Port half of the fuselage of an 810 g vertical-take-off training drone. Datum: x to port from the centre plane, y aft from the wing's leading edge, z up from the belly.

- Meets its opposite half at x = 0.
- Holds a tray 2 mm thick at z 7, up to 26 mm half width, y −124 to 26, with two straps round it; and a deck at z 15, 24 mm half width, y 33 to 85, with a tail of 11.5 mm half width on to y 95.
- Takes the wing's carrier frame: 19.4 mm half width, y 2 to 108. Its two arms leave sideways at y 15.5 and 95, into a wing root that spans y −11 to 143. Between them a 6 mm spar crosses at y 35, z 52.2, and a 20 x 6.5 mm connector faces the wing at y 57, z 50.
- Takes a 12 mm boom on x 0, z 46.5, in a 15.4 mm socket from y 116 to 146. Two fins 2.2 mm thick key the socket, out to 10.5 mm half width, y 125 to 133.
- Removable covers close the top ahead of y −35 and over the carrier.
- An antenna leaves the side at y −29.5, z 34.2, from a 1.2 mm plate glued inside the wall, y −72 to −20, z 20 to 41.
- Takes a 7.2 mm bush for the pitot tube in the nose, on x 0, z 19.4, and two 5 x 2 mm magnets for the front cover, on x 0, y −168 and −42.
- Lands on its belly, often hard; 8 N at rest.
- Cooling air must leave at the rear.
- 3,000 a year.

The half must be light, forgive hard landings and locate many fittings. I mould it in foam: one shot forms skin, ledges and pockets, and the belly itself is the landing pad.

The mould opens along x. Everything inside is therefore shaped from the seam, and top and belly fall away from it by 1.5° for draft. Tray, deck, carrier and boom socket lie in pockets that are open at the seam, so they are laid into one half before the other closes on them, and need no screws. All four are glued in: the foam also traps carrier and boom socket, but none lies close over tray and deck, which the glue alone holds down.

Side wall and belly are 5 to 6 mm thick at the widest place, and about 3.2 mm remain under two channels that let straps pass beneath the tray. Foam needs 3 mm to fill, so even these sections fill.

Toward the tail the body closes in on the boom and leaves about 3 mm round it. A slot through the belly at y 95 to 103 lets the cooling air out. The side openings, such as those for the carrier's arms and the antenna, are formed from outside.

The part in CadQuery (millimetres):

```python
"""Pod left."""

import math
import cadquery as cq

FIT = 0.1  # room round a piece that is glued in
SHELL = 1.2
POD_ROWS = [
    (-183, 9.3, 28, 10.7, 19.5, 2, 2.3), (-178, 13, 32, 8.3, 20, 2.1, 2.6), (-168, 18.5, 38, 5.5, 21, 2.2, 2.8),
    (-150, 25.5, 46.3, 2.7, 23, 2.4, 3), (-125, 32.7, 53, 0.6, 26, 2.5, 3.2), (-100, 37.5, 57.5, 0, 29, 2.5, 3.6),
    (-70, 39.4, 61.2, 0, 32, 2.5, 4), (-35, 38.8, 63, 0, 35, 2.6, 4.2), (0, 37.8, 63, 0, 37, 3, 4.4),
    (40, 36.2, 63, 0.5, 39, 3.2, 4.4), (80, 33.2, 62.7, 6.5, 42, 2.8, 4), (115, 29.8, 61.2, 16.5, 44, 2.6, 3.4),
    (140, 25.7, 59, 25.5, 45.5, 2.5, 2.9), (160, 16.5, 56.5, 33, 46.5, 2.3, 2.4),
    (171, 9.5, 55.5, 37.3, 46.5, 2, 2)]  # 3 mm of foam stay round the boom
POD_STATIONS = [-183, -181, -178, -174, -168, -160, -150, -138, -124, -108, -90, -70, -50, -30, -10, 10, 30, 50, 70, 88, 104, 118, 130, 140, 149, 156, 162, 167, 171]
BAY_ROWS = [
    (-163, 13, 30, 10.5, 21, 3, 2.8), (-150, 19.5, 36, 7.8, 23, 3, 3), (-125, 27, 42, 5.6, 25, 3.5, 3.2),
    (-100, 31.8, 45, 5, 27, 4, 3.6), (-70, 33.7, 45, 5, 28, 4, 4), (-35, 33, 44, 5, 28, 4, 4.2), (0, 32, 42, 5, 27, 4, 4.4),
    (40, 30, 41.5, 5.5, 27, 4, 4.4), (80, 26.5, 41, 11.7, 29, 4, 4), (104, 23.5, 41, 18.5, 31, 4, 3.6)]
BAY_STATIONS = [-163, -150, -135, -118, -100, -80, -60, -40, -20, 0, 20, 40, 57, 73, 89, 104]
CROWN = math.tan(math.radians(1.5))  # top and belly fall away from the seam, for draft
NOSE_Y, POD_END = POD_ROWS[0][0], POD_ROWS[-1][0]
CANOPY_REAR = -35
CANOPY_EDGE = [(-35.6, 60.3), (-42, 56.8), (-54, 51.6), (-68, 46.4), (-86, 41.6), (-103, 37.2), (-120, 33.3), (-140, 30), (-160, 29.5), (-172, 31), (-181, 33.5)]  # y, z
CANOPY_SEAM_Y = -99
CANOPY_MOUTH = [(-162, 12), (-150, 18.5), (-125, 26), (-100, 31), (-75, 32), (-60, 29.5), (-48, 24.5)]  # y, half width
MAGNET_D = 5
MAGNET_H = 2
MAGNET_SEATS = [(-168, 29.5), (-42, 55)]
HATCH_EDGE = [(21.5, -1, 2), (21.5, 39, 3), (32.5, 43, 4), (32, 92, 20), (28.5, 105, 6), (14, 114, 20), (0, 116, 0)]  # x, y, corner radius
HATCH_MOUTH_X, HATCH_MOUTH_Y = 19.4, (2, 108)
HATCH_SCREW_Y = 33
OUTLET_HALF, OUTLET_Y = 12, (95, 103)  # cooling air leaves here
EDGE = 3  # the thinnest foam that fills; from there a trailing edge runs out over the same length
WING_ROWS = [
    (20, -11, 51.5, 143.3, 46, 14.5, 3.6), (32, -11, 51.5, 142.1, 46, 14.4, 3.6), (40, -7.7, 51.5, 141.3, 46.1, 13.8, 3.3),
    (50, -2.5, 51.5, 140.3, 46.2, 12.9, EDGE), (66, 0, 51.5, 138.7, 46.2, 12.2, EDGE), (100, 0, 51.5, 135.4, 46.2, 11.9, EDGE),
    (380, 0, 51.5, 107.9, 46.2, 9.2, EDGE), (404, 0, 51.5, 105.5, 46.2, 9, EDGE), (412, 3.6, 52, 104.9, 46.3, 8, EDGE),
    (420, 19.5, 54.7, 104.2, 47.3, 5.6, EDGE), (428, 45.5, 59, 103.6, 51, 2.6, EDGE), (434, 73, 63.2, 103, 58.5, 1.5, EDGE), (437.5, 91, 66.1, 102.8, 65, 1.2, EDGE),
    (439.2, 100.2, 68.2, 102.2, 68.2, 0.2, 0.6)]  # the tip thins to a point
CAMBER, CAMBER_AT = 0.022, 0.3
ROOT_EDGE = [(-16, 37), (-11, 35), (-1.5, 30), (12, 25.8), (33, 22.6), (53, 22.6), (78, 25.3), (103, 27), (124, 27.3), (148, 23.5)]  # y, x of the crease between wing and pod
WING_SCREWS = [(15.5, 56.5, 10), (95, 53.3, 6)]
TONGUE_WIDTH = 7
TONGUE_Z = (46.8, 49.8)
ROOT_PLATE_Z = (45.5, 46.7)
SPAR_Y = 35
SPAR_Z = 52.2
PLUG_Y = 57
PLUG_WIDTH = 20
PLUG_HEIGHT = 6.5
SOCKET_FLOAT = 0.5
BOOM_D = 12
BOOM_Z = 46.5
BOOM_SOCKET_Y, BOOM_SOCKET_D, BOOM_KEY_Y, BOOM_KEY_HALF, BOOM_KEY_THICK = (116, 146), 15.4, (125, 133), 10.5, 2.2
ANTENNA_X = 38.8
ANTENNA_Y = -29.5
ANTENNA_Z = 34.2
SMA_BARREL = 12
SMA_MATE = 5
SMA_PANEL = 2.5
ANTENNA_HOLE = 9.6
ANTENNA_MOUNT_Y, ANTENNA_MOUNT_Z = (-72, -20), (20, 41)
PITOT_Z = 19.4
BUSH_D = 7.2
PLY = 2
TRAY_Z, TRAY_EDGE = 7, [(-124, 19), (-94, 26), (26, 26)]  # y, half width
BATTERY_SIZE = (34, 72, 29)
PAYLOAD_Y = 12
STRAPS = {"battery": (-60, 16), "payload": (PAYLOAD_Y, 12)}
STRAP_SLOT = 3.5
STRAP_CHANNEL_Z = 4
DECK_Z, DECK_HALF, DECK_Y, LEDGE_X = 15, 24, (33, 85), 20
SMA_FLANGE_X = ANTENNA_X + SMA_MATE - SMA_BARREL
ANTENNA_MOUNT_X = (SMA_FLANGE_X + SMA_PANEL - SHELL, SMA_FLANGE_X + SMA_PANEL)
STRAP_X = BATTERY_SIZE[0] / 2 + STRAP_SLOT / 2 - 2 * FIT
TRAY_TOP = TRAY_Z + PLY
PLUG_Z = ROOT_PLATE_Z[1] + PLUG_HEIGHT / 2


def about(middle, size):
    return middle - size / 2, middle + size / 2


def block(xs, ys, zs):
    """A box between the given limits."""
    middle = (sum(xs) / 2, sum(ys) / 2, sum(zs) / 2)
    return cq.Workplane("XY", origin=middle).box(*(abs(b - a) for a, b in (xs, ys, zs)))


def round_bar(start, end, d):
    way = cq.Vector(*end) - cq.Vector(*start)
    return cq.Workplane(cq.Plane(origin=start, normal=way)).circle(d / 2).extrude(way.Length)


def loft(sections):
    return cq.Workplane("XY").newObject([cq.Solid.makeLoft(sections)])


def between(rows, at):
    """The row at any station, on curves that pass through the given rows and never overshoot them."""
    steps = [b[0] - a[0] for a, b in zip(rows, rows[1:])]
    rates = [[(v - u) / h for u, v in zip(a[1:], b[1:])] for a, b, h in zip(rows, rows[1:], steps)]
    inner = [[3 * (g + h) / ((2 * h + g) / p + (h + 2 * g) / q) if p * q > 0 else 0 for p, q in zip(a, b)] for a, b, g, h in zip(rates, rates[1:], steps, steps[1:])]
    slopes = [rates[0], *inner, rates[-1]]
    k = min(max(sum(r[0] <= at for r in rows) - 1, 0), len(steps) - 1)
    t, h = (at - rows[k][0]) / steps[k], steps[k]
    return [(1 + 2 * t) * (1 - t) ** 2 * a + t * (1 - t) ** 2 * h * p + t * t * (3 - 2 * t) * b + t * t * (t - 1) * h * q for a, b, p, q in zip(rows[k][1:], rows[k + 1][1:], slopes[k], slopes[k + 1])]


def edge_run(y0, y1, edge):
    return min(edge, (y1 - y0) / 6)


def foil_height(y, side, y0, z0, y1, z1, thick, edge, camber):
    """Height of an aerofoil's upper (1) or lower (-1) face: a NACA four-digit thickness on a cambered line."""
    u = min(max((y - y0) / (y1 - edge_run(y0, y1, edge) - y0), 0), 1)
    half = 5 * thick * (0.2969 * math.sqrt(u) - 0.126 * u - 0.3516 * u ** 2 + 0.2843 * u ** 3 - 0.1036 * u ** 4) + edge / 2 * math.sqrt(u)
    arch = 1 - ((u - CAMBER_AT) / (CAMBER_AT if u < CAMBER_AT else 1 - CAMBER_AT)) ** 2
    return z0 + (z1 - z0) * u + camber * (y1 - y0) * arch + side * half


def wing_height(x, y, side=1):
    return foil_height(y, side, *between(WING_ROWS, x), CAMBER)


def wing_line(x, ys, side, lift=0.0):
    """Points (y, z) on the wing's upper or lower face, closer together at the first y."""
    return [(y, wing_height(x, y, side) + lift) for y in (ys[0] + (ys[1] - ys[0]) * (k / 8) ** 2 for k in range(9))]


def pod_height(x, y):
    half, top, _, mid, above, _ = between(POD_ROWS, y)
    return mid + max(1 - (x / half) ** above, 0) ** (1 / above) * (top - mid - CROWN * x)


def pod_section(rows, y):
    """The port half of the outline across the pod."""
    half, top, bottom, mid, above, below = between(rows, y)
    points = []
    for k in range(-8, 9):
        high, n = (top - mid, above) if k > 0 else (mid - bottom, below)
        c, s = math.cos(k * math.pi / 16) * (abs(k) < 8), math.sin(k * math.pi / 16)
        r = (c ** n + abs(s) ** n) ** (-1 / n)
        points.append(cq.Vector(half * r * c, y, mid + r * s * (high - CROWN * half * r * c)))
    curve = cq.Edge.makeSpline(points, parameters=list(range(len(points))))
    return cq.Wire.assembleEdges([curve, cq.Edge.makeLine(points[-1], points[0])])


def canopy_zone():
    """All that lies above the canopy's edge."""
    return (
        cq.Workplane("YZ", origin=(-5, 0, 0))
        .spline(CANOPY_EDGE)
        .lineTo(CANOPY_EDGE[-1][0], 75)
        .lineTo(CANOPY_REAR, 75)
        .lineTo(CANOPY_REAR, 62.5)
        .close()
        .extrude(55)
    )


def hatch_bed(x, y):
    """The hatch lies on the pod's back, and beside it on the wing's root."""
    return max(pod_height(x, y), wing_height(max(x, WING_ROWS[0][0]), y))


def hatch_layer(low, high):
    """The port half of a layer that lies between two heights over the hatch's bed."""
    sections = []
    for y in range(-6, 127, 11):
        under, over = ([cq.Vector(x, y, hatch_bed(x, y) + lift) for x in range(0, 37, 4)] for lift in (low, high))
        curves = [cq.Edge.makeSpline(p, parameters=list(range(len(p)))) for p in (under, over)]
        sections.append(cq.Wire.assembleEdges([curves[0], cq.Edge.makeLine(under[-1], over[-1]), curves[1], cq.Edge.makeLine(over[0], under[0])]))
    return loft(sections)


def hatch_zone(gap=0.0):
    start = (0, HATCH_EDGE[0][1] - gap)
    edge = [(x + gap * bool(x), y + gap * (1 if y > PLUG_Y else -1), r) for x, y, r in HATCH_EDGE]
    sketch = cq.Sketch().polygon([start, *[(x, y) for x, y, _ in edge], start])
    for x, y, radius in edge:
        if radius:
            sketch = sketch.reset().vertices(cq.selectors.NearestToPointSelector((x, y, 0))).fillet(radius)
    return cq.Workplane("XY", origin=(0, 0, 48)).placeSketch(sketch.reset()).extrude(27)


def hatch_recess():
    return hatch_layer(-SHELL, 8).intersect(hatch_zone(2 * FIT))


def outboard_of_root(gap=0.0):
    edge = [(x - gap, y) for y, x in ROOT_EDGE]
    return (
        cq.Workplane("XY", origin=(0, 0, 30))
        .spline(edge)
        .lineTo(450, edge[-1][1])
        .lineTo(450, edge[0][1])
        .close()
        .extrude(50)
    )


def wing_seat():
    x0, y0, _, y1, z1, *_ = WING_ROWS[0]
    under = wing_line(x0, (y0, y1), -1, -FIT)
    return (
        cq.Workplane("YZ", origin=(x0, 0, 0))
        .spline([(y - FIT, z) for y, z in under])
        .lineTo(y1 + 2, z1)
        .lineTo(y1 + 2, 75)
        .lineTo(y0 - FIT, 75)
        .close()
        .extrude(50 - x0)
        .intersect(outboard_of_root(FIT))
    )


def tray(gap=0.0):
    right = [(half + gap, y + gap * (1 if y > 0 else -1)) for y, half in TRAY_EDGE]
    left = [(-x, y) for x, y in reversed(right)]
    return cq.Workplane("XY", origin=(0, 0, TRAY_Z)).polyline(right + left).close().extrude(20 - TRAY_Z)


def pod_outside():
    """The port half with all that is moulded from outside."""
    pod = (
        loft([pod_section(POD_ROWS, y) for y in POD_STATIONS])
        .cut(canopy_zone())
        .cut(wing_seat())
        .cut(hatch_recess())
    )
    through = (HATCH_MOUTH_X - 2, 40)
    for y, _, _ in WING_SCREWS:
        pod = pod.cut(block(through, about(y, TONGUE_WIDTH + 2 * FIT), (TONGUE_Z[0] - FIT, TONGUE_Z[1] + FIT)))
    return (
        pod
        .cut(block(through, about(PLUG_Y, PLUG_WIDTH + 2 * SOCKET_FLOAT), about(PLUG_Z, PLUG_HEIGHT + 2 * SOCKET_FLOAT)))
        .cut(block(through, (HATCH_SCREW_Y - 3.2, SPAR_Y + 4.5), (SPAR_Z - 4.5, 70)))  # for the spar's tube and the hatch's boss
        .cut(round_bar((SMA_FLANGE_X, ANTENNA_Y, ANTENNA_Z), (45, ANTENNA_Y, ANTENNA_Z), ANTENNA_HOLE))
    )


def pod_room():
    """All that is moulded from the seam."""
    mouth = [(half, y) for y, half in CANOPY_MOUTH]
    canopy_mouth = (
        cq.Workplane("XY", origin=(0, 0, 24))
        .spline(mouth)
        .lineTo(0, mouth[-1][1])
        .lineTo(0, mouth[0][1])
        .close()
        .extrude(46)
    )
    room = (
        loft([pod_section(BAY_ROWS, y) for y in BAY_STATIONS])
        .cut(block((LEDGE_X, 40), DECK_Y, (0, DECK_Z)))  # ledge under the deck
        .union(canopy_mouth)
        .union(block((0, HATCH_MOUTH_X), HATCH_MOUTH_Y, (34, 70)))
        .union(tray(2 * FIT))
        .union(block((0, DECK_HALF + 2 * FIT), (DECK_Y[0] - 2 * FIT, DECK_Y[1] + 2 * FIT), (DECK_Z, 26)))
        .union(block((0, OUTLET_HALF), (DECK_Y[1], OUTLET_Y[0]), (DECK_Z, 26)))
        .union(block((0, OUTLET_HALF), OUTLET_Y, (0, 26)))
    )
    for y, z in MAGNET_SEATS:
        ys = (y - 4.2, y + 7) if y < CANOPY_SEAM_Y else (y - 7, y + 4.2)
        room = (
            room
            .union(block((0, MAGNET_D), ys, (z, z + 12)))
            .union(round_bar((0, y, z - MAGNET_H), (0, y, z + 1), MAGNET_D + FIT))
        )
    room = (
        room
        .union(round_bar((0, NOSE_Y - 1, PITOT_Z), (0, BAY_ROWS[0][0] + 1, PITOT_Z), BUSH_D + FIT))
        .union(block((0, ANTENNA_MOUNT_X[1]), *[(low - FIT, high + FIT) for low, high in (ANTENNA_MOUNT_Y, ANTENNA_MOUNT_Z)]))
    )
    for y, width in STRAPS.values():  # each strap runs free in a channel under the tray
        side = STRAP_X + STRAP_SLOT / 2
        channel = block((0, side), about(y, width + 4), (STRAP_CHANNEL_Z, TRAY_TOP))
        room = room.union(channel.edges(">X and <Z").fillet(3))
    return (
        room
        .union(round_bar((0, HATCH_MOUTH_Y[1] - 1, BOOM_Z), (0, POD_END + 1, BOOM_Z), BOOM_D + FIT))
        .union(round_bar((0, BOOM_SOCKET_Y[0], BOOM_Z), (0, BOOM_SOCKET_Y[1], BOOM_Z), BOOM_SOCKET_D + FIT))
        .union(block((0, BOOM_KEY_HALF + FIT), (BOOM_KEY_Y[0] - FIT, BOOM_KEY_Y[1] + FIT), about(BOOM_Z, BOOM_KEY_THICK + FIT)))
    )


result = pod_outside().cut(pod_room())
```
